In our servo the last compound gear takes its drive through this wheel. It goes on a pinion stub, 4.025 mm across and 1.6 mm long, against the pinion's shoulder. Count heights from that shoulder toward the stub's end.

The driving pinion has 10 teeth, module 0.3, 20°, shift +0.4, stands 6 mm away and turns three times as fast; its teeth extend to 1.5 mm. Two neighbours share an axis 8.1 mm away: the output shaft's collar, 6.6 mm across, beside the wheel, and a 10 mm ball bearing that begins at 1.6 mm.

At stall expect 50 N on the teeth and 0.225 N m through the press joint. Grinding is possible for bores of 3 mm and more. We use 2,000 a year.

Thirty teeth give the 3:1, and a shift of -0.4 holds the 6 mm centres against the pinion's +0.4. The tip diameter is 9.36 mm. The collar allows 8.1 - 3.3 = 4.8 mm of radius, so the wheel passes it by 0.12 mm.

The bearing overlaps the wheel in plan, so height is short. The face is 1.5 mm, which ends level with the pinion's teeth and stays 0.1 mm below the bearing. There is no room for a hub, and the wheel is a plain disc.

On that face 50 N means about 1,800 MPa at the flanks. Case-hardened 16MnCr5 at 60 HRC takes about 2,400 MPa. The blank is turned and drilled, hobbed on its bore and hardened; then the 4 mm bore is ground for the press fit. About 2 mm of steel remains between bore and tooth roots.

The part in build123d (millimetres):

```python
"""Fourth wheel. The face that meets the pinion's shoulder is on z = 0; the brief's heights run toward -z."""

import math
from collections import namedtuple
from build123d import *

OUTPUT_Y = 8.3
MODULE, PRESSURE_ANGLE = 0.3, 20  # the first four meshes would be finer, but this is the finest hob
Gear = namedtuple("Gear", "teeth shift thinned topped", defaults=[0])
FAST, SLOW = 0.015, 0.01  # the last two meshes are cut close: their backlash counts most at the output
WHEEL = Gear(30, -0.4, FAST)
FOURTH_WHEEL = WHEEL._replace(thinned=SLOW)
LAST_PINION, OUTPUT_WHEEL = Gear(13, 0.3, SLOW), Gear(41, -0.3, SLOW)


def centres(pinion, wheel):
    return MODULE * (pinion.teeth + wheel.teeth) / 2


def tip_d(gear):
    return MODULE * (gear.teeth + 2 + 2 * gear.shift) - gear.topped


PIN_A_Y = OUTPUT_Y - centres(LAST_PINION, OUTPUT_WHEEL)  # carries gears 2 and 4
Stage = namedtuple("Stage", "pinion wheel pin_y seat way bore tight play stub face nose_d wheel_face hub")
GEAR_4 = Stage(LAST_PINION, FOURTH_WHEEL, PIN_A_Y, seat=24.3, way=-1, bore=4, tight=0.025, play=0.01, stub=1.6, face=3.2, nose_d=3, wheel_face=1.5, hub=0)
HUB_D = 5
GEAR_EDGE = 0.2  # on the bore's edge at the shoulder, where the stub enters
DOWN = (Align.CENTER, Align.CENTER, Align.MAX)


def level(z):
    return Plane.XY.offset(z)


def rim(part, z, centre, diameter):
    """The round edge of that size at that place."""
    return [e for e in part.edges().filter_by(GeomType.CIRCLE) if abs(2 * e.radius - diameter) < 1e-3 and (e.arc_center - Vector(*centre, z)).length < 1e-3]


def tooth_gaps(gear, z):
    """The involute gaps of a spur gear, with a tooth on +X."""
    pressure = math.radians(PRESSURE_ANGLE)
    pitch_r = MODULE * gear.teeth / 2
    base_r = pitch_r * math.cos(pressure)
    root_r = pitch_r - MODULE * (1.25 - gear.shift)
    outer_r = tip_d(gear) / 2 + 0.005
    tooth = MODULE * (math.pi / 2 + 2 * gear.shift * math.tan(pressure)) - gear.thinned

    def flank(r, side):
        roll = math.acos(min(base_r / r, 1))
        half = math.pi / gear.teeth - tooth / 2 / pitch_r - (math.tan(pressure) - pressure) + math.tan(roll) - roll
        return r * math.cos(half), side * r * math.sin(half)

    start_r = max(base_r, root_r + 0.02)
    radii = [start_r + (outer_r - start_r) * (k / 5) ** 1.5 for k in range(6)]
    with BuildSketch() as gap:
        with BuildLine():
            for side in (1, -1):
                Spline([flank(r, side) for r in radii])
            Polyline(flank(start_r, 1), flank(root_r, 1), flank(root_r, -1), flank(start_r, -1))
            Polyline(flank(outer_r, 1), (outer_r + MODULE, 0), flank(outer_r, -1))
        make_face()
    with BuildSketch(level(z)) as gaps:
        with PolarLocations(0, gear.teeth, 180 / gear.teeth):
            add(gap.sketch)
    return gaps.sketch


stage = GEAR_4

with BuildPart() as part:
    with Locations((0, 0, -stage.hub)):
        Cylinder(tip_d(stage.wheel) / 2, stage.wheel_face, align=DOWN)
    extrude(tooth_gaps(stage.wheel, -stage.hub), -stage.wheel_face, mode=Mode.SUBTRACT)
    if stage.hub:
        Cylinder(HUB_D / 2, stage.hub, align=DOWN)
    Hole(stage.bore / 2)
    chamfer(rim(part, 0, (0, 0), stage.bore), GEAR_EDGE)

result = part.part
```
